Small job: a soft stop for the slide of a linear axis, one at each end, so 6,000 a year. It sits in a plain blind hole in an aluminium cap, 3 mm across and 5 mm deep with a 0.3 mm chamfer, and meets the slide's flat end face square on. The contact face must stand 1.8 mm out from the cap, as the stroke is reckoned from there. A slide loaded with 26 kg may creep in at 50 mm/s. Faster moves are stopped by the drive before they get this far. It sees some grease, indoor temperatures and any mounting attitude, and mustn't drop out. Keep it within 4.8 mm across, since a screw recess in the slide's end face begins 2.4 mm from the hole's middle.

The energy to soak up is ½ × 26 × 0.05² = 0.033 J. A head 4.4 mm across and 1.8 mm high holds 26 mm³, so each cubic millimetre takes about 1.2 mJ; how it recovers after repeated contact is to be tested. It is not a crash stop.

TPU suits this: it is elastic, stands grease, and moulds in one shot with the stem attached, so there is no screw or glue. The stem is 3.3 mm in the 3 mm hole, squeezed by a tenth, and that grip holds it in any attitude. It is 4 mm long when free, and a 0.5 mm chamfer starts it. TPU keeps its volume, so in the hole the stem draws out to about 4.7 mm. That leaves 0.3 mm and the drill's point, about 4 mm³, for trapped air, which is pressed to some 8 bar and pushes outward with 5 N until it seeps away. The grip is stronger: with a modulus of 20 MPa the stem presses on 41 mm² of wall at about 3.6 MPa, and a friction of only 0.1 then holds 15 N.

The head's rim is rounded by 0.6 mm. The mould parts under the head, so the seating face is flat and the 1.8 mm comes from one mould half.

The model, in build123d:

```python
"""End buffer."""

from build123d import *

LEAD_IN = 0.5  # chamfer on the stem's end
BUFFER_D = 4.4
BUFFER_H = 1.8
BUFFER_STEM = 3.3
BUFFER_STEM_L = 4
LOW = (Align.CENTER, Align.CENTER, Align.MIN)
HIGH = (Align.CENTER, Align.CENTER, Align.MAX)

with BuildPart() as buffer:
    Cylinder(BUFFER_D / 2, BUFFER_H, align=LOW)
    fillet(buffer.edges().sort_by(Axis.Z)[-1], 0.6)
    Cylinder(BUFFER_STEM / 2, BUFFER_STEM_L, align=HIGH)
    chamfer(buffer.edges().sort_by(Axis.Z)[0], LEAD_IN)

result = buffer.part
```
